A cap is needed over a live busbar, 500 V DC, so that fingers cannot touch its clamp screws. An electrician pulls it off by hand to retighten them. 4,000 a year.

Heights count from the plate under the block, places from the block's middle. The base is a box 16.6 x 46.2 at the foot, drafted 0.6 degrees, 22 high. Wire tubes on both long sides reach up to 14.8. Each long side has a barb at height 18.5: 6 long, its crest 8.75 from the middle, sloped both ways.

The brass bar, 12.7 wide, lies loose in the base with its top at 17.7. The cap must keep it from lifting. M4 screws stand along the bar at ±8.5 and ±17, and an M6 at 0; the tallest ends at 18.9. The air inside is warm, and the plastic must not feed a flame.

The cap has to flex over barbs and insulate, so it is moulded in polycarbonate, class V0.

It is a shallow lid, 20.6 x 50.2 mm outside, with a 1.8 mm roof over the base's rim. Its skirt ends at height 15, just above the wire tubes. Inside, it clears the base by about 0.25 mm a side, so it slides on freely.

A window of 6.6 x 2.2 mm in each long side takes the barb, which catches by about 0.4 mm. Because the barbs slope both ways, a straight pull by hand frees the lid. Two mould slides form the windows.

Four ribs, 1.1 x 8 mm, hang from the roof and stop 0.25 mm above the bar, which can then hardly lift. They stand 4.3 mm off the middle line, beside the M4 screws, and well away from the M6 screw.

CAD program (FreeCAD, mm):

```python
"""Block cover."""

import math

import FreeCAD as App
import Part
from FreeCAD import Vector

BLOCK_WALL = 1.8
BLOCK_H = 22
DRAFT = 0.6
BAR = 12.7
BAR_L = 42
BAR_Z, RIB_T, RIB_PITCH = 5, 1.1, 8.6  # height of the bar's underside; thickness and spacing of the cap's ribs
WAY_PITCH = 8.5
POCKET = (BAR + 0.3, BAR_L + 0.6)
BLOCK = (POCKET[0] + 2 * BLOCK_WALL, POCKET[1] + 2 * BLOCK_WALL)
COVER = [size + 0.4 + 2 * BLOCK_WALL for size in BLOCK]
SKIRT_Z = 15
BARB_Z = 18.5
BARB_L = 6
SNAP_PLAY = 0.25


def drafted_block(width, length, radius, height, taper, top_fillet):
    """Rounded block on SKIRT_Z that narrows upwards, with its top edges filleted."""
    inset = height * math.tan(math.radians(taper))
    top = SKIRT_Z + height
    x, y = width / 2, length / 2
    cx, cy = x - radius, y - radius  # the corner cones' axes
    along_x = Part.makePolygon([
        Vector(-cx, -y, SKIRT_Z),
        Vector(-cx, y, SKIRT_Z),
        Vector(-cx, y - inset, top),
        Vector(-cx, -y + inset, top),
        Vector(-cx, -y, SKIRT_Z),
    ])
    along_y = Part.makePolygon([
        Vector(-x, -cy, SKIRT_Z),
        Vector(x, -cy, SKIRT_Z),
        Vector(x - inset, -cy, top),
        Vector(-x + inset, -cy, top),
        Vector(-x, -cy, SKIRT_Z),
    ])
    body = Part.Face(along_x).extrude(Vector(2 * cx, 0, 0))
    parts = [Part.Face(along_y).extrude(Vector(0, 2 * cy, 0))]
    for px, py, angle in ((cx, cy, 0), (-cx, cy, 90), (-cx, -cy, 180), (cx, -cy, 270)):
        corner = Part.makeCone(radius, radius - inset, height, Vector(0, 0, 0), Vector(0, 0, 1), 90)
        corner.Placement = App.Placement(Vector(px, py, SKIRT_Z), App.Rotation(Vector(0, 0, 1), angle))
        parts.append(corner)
    body = body.multiFuse(parts).removeSplitter()
    return body.makeFillet(top_fillet, [e for e in body.Edges if e.CenterOfMass.z > top - 0.01])


def cover_hollow():
    return drafted_block(BLOCK[0] + 0.2, BLOCK[1] + 0.2, 1, BLOCK_H - SKIRT_Z, DRAFT, 0.5)


def cover_windows(length):
    width, height = BARB_L + 0.6, 2.2
    return Part.makeBox(length, width, height, Vector(-length / 2, -width / 2, BARB_Z - height / 2))


def rib_outline(x, y, z, inset):
    dx, dy = RIB_T / 2 - inset, 4 - inset
    return Part.makePolygon([
        Vector(x - dx, y - dy, z),
        Vector(x + dx, y - dy, z),
        Vector(x + dx, y + dy, z),
        Vector(x - dx, y + dy, z),
        Vector(x - dx, y - dy, z),
    ])


cover = drafted_block(COVER[0], COVER[1], 2.5, BLOCK_H + BLOCK_WALL - SKIRT_Z, 1, 1.8)
cover = cover.cut(cover_hollow())
cover = cover.cut(cover_windows(2 * COVER[0]))  # for the barbs

# ribs keep the bar down
rib_end = BAR_Z + BAR + SNAP_PLAY
rib_inset = (BLOCK_H - rib_end) * math.tan(math.radians(DRAFT))
ribs = []
for x in (-RIB_PITCH / 2, RIB_PITCH / 2):
    for y in (-3 * WAY_PITCH / 2, 3 * WAY_PITCH / 2):
        outlines = [rib_outline(x, y, rib_end, rib_inset), rib_outline(x, y, BLOCK_H, 0)]
        ribs.append(Part.makeLoft(outlines, True, True))
cover = cover.multiFuse(ribs).removeSplitter()

result = cover
Part.show(result)
```
